The motor that turns a robot arm about its vertical axis has a mounting flange wider than the gear housing it drives. This part joins the two. Everything is concentric with the worm.

- Housing end: a flat face 52 mm wide, rounded at 26 mm about the axis on the side away from the gear wheel, with a 35 mm bearing bore and four M3 threads on a 44 mm circle, at 45 degrees. The bearing is flush with the face; its outer ring begins at 23.2 mm diameter and must be held in.
- Motor flange: 73 mm diameter, flat, 8 mm thick, with holes for four M4 screws on a 61 mm circle, at 45 degrees, put in from the motor's side.
- A 10 mm keyed shaft passes through.
- A flat surface lies 43 mm below the axis. The housing's foot stands on it: its top is 37 mm below the axis, and its edge begins 11 mm from the axis toward the gear wheel.
- Worm thrust up to 5.3 kN on the bearing ring; motor reaction 15 N m.
- Two a year.

Two of the flange's screws fall outside the housing's rounded side, so the two joints need separate bolt circles on one disc. I turn it from 6061 bar, 73 mm across to match the flange, which clears the surface below by 6.5 mm and the edge of the housing's foot by 2 mm.

Four countersunk M3 screws fix it to the housing. Their heads must be flush, because the flange lies over them. Countersinks also centre the disc, which has no spigot. At full thrust each screw takes 5.3 / 4 = 1.3 kN, which an M3 carries.

Four M4 threads run right through on the outer circle. Between a countersink and the neighbouring thread 3 mm of metal remains.

The bore is 24 mm. It passes the shaft and key, clears the bearing's inner ring and laps nearly the whole outer ring, so the disc doubles as the bearing's stop. It is 6 mm thick. The holes are made on the mill.

CAD program (CadQuery, mm):

```python
"""Yaw collar."""

import cadquery as cq

CLEARANCE_D = {2: 2.4, 2.5: 2.9, 3: 3.4, 4: 4.5, 5: 5.5, 6: 6.6}
LEAD_IN = 0.5
YAW_CAP_BOLTS = 44
YAW_FLANGE_BOLTS = 61
COLLAR_D = 73
COLLAR_T = 6

collar = (
    cq.Workplane("XY")
    .circle(COLLAR_D / 2)
    .circle(24 / 2)
    .extrude(COLLAR_T)
    .edges("%CIRCLE")
    .chamfer(LEAD_IN)
)
collar = (
    collar.faces(">Z")
    .workplane(origin=(0, 0, COLLAR_T))
    .polarArray(YAW_CAP_BOLTS / 2, 45, 360, 4)
    .cskHole(CLEARANCE_D[3], 2 * 1.12 * 3, 90)  # ISO 10642
)
collar = (
    collar.faces(">Z")
    .workplane(origin=(0, 0, COLLAR_T))
    .polarArray(YAW_FLANGE_BOLTS / 2, 45, 360, 4)
    .hole(4)
)

result = collar
```
